We need a removable cover for the electrics bay of a field robot, 20 a year. It keeps rain out, and a 400 × 300 fruit crate weighing 20 kg stands on it, so people will slide crates over it all day.

From the middle of the opening, with x across: the opening is 336 (x) × 310 (y). Round it are twelve M6 nuts that stand 4 mm proud of the deck, at x ±178 and ±59.3 along y ±165, and at y ±55 along x ±178. A 6 mm foam gasket goes between deck and cover, with holes round the nuts. M6 × 8 button screws with an O-ring in the head hold the cover down. An aluminium angle, 240 long, will be welded on top at y 126 to stop the crate. Neighbouring parts leave room for 385 × 370. One person should be able to lift it off.

A flat plate does the job, because the nuts already set its height: it stops on them, and the 6 mm foam is squeezed to 4. No flange or fold is needed, so it is simply laser-cut.

Aluminium 5052 takes the welded angle, doesn't rust where crates scrape the paint, and keeps the plate light: 376 × 350 × 2 mm is 0.7 kg.

For strength I treat it as a strip between the two screw rows, 356 mm apart. 200 N spread over it gives 200 × 356 / 8 = 8,900 N mm. On a section modulus of 350 × 2² / 6 = 233 mm³ that is 38 MPa, low for this alloy.

The plate overlaps the opening by 20 mm all round, with the screws in the middle of that rim. Holes are 6.6 mm for M6. The foam can't stop rain that runs through these holes and down the threads into the bay; the O-rings in the screw heads do that, so plain screws must not replace them. Corners have a 10 mm radius.

The part in CadQuery (millimetres):

```python
"""Front hatch."""

import math
import cadquery as cq

COVERS = {  # width and length
    "Front hatch": (376, 350), "Battery hatch": (376, 570), "Rear hatch": (376, 450), "Service lid": (160, 120),
}
COVER_RIM = 20
COVER_T = 2
COVER_PITCH = 150
CLEAR = {2: 2.4, 3: 3.4, 4: 4.5, 5: 5.5, 6: 6.6, 8: 9, 10: 11, 12: 13.5}


def cover_screws(name, x=0, y=0):
    """Evenly round the middle of the rim."""
    wide, long = (size - COVER_RIM for size in COVERS[name])
    across, along = math.ceil(wide / COVER_PITCH), math.ceil(long / COVER_PITCH)
    return [(x + wide * (i / across - 0.5), y + long * (j / along - 0.5)) for i in range(across + 1) for j in range(along + 1) if i in (0, across) or j in (0, along)]


name = "Front hatch"

result = (
    cq.Workplane("XY")
    .box(*COVERS[name], COVER_T, centered=(True, True, False))
    .edges("|Z")
    .fillet(COVER_RIM / 2)
    .faces(">Z")
    .workplane(origin=(0, 0, 0))
    .pushPoints(cover_screws(name))
    .hole(CLEAR[6])
)
```
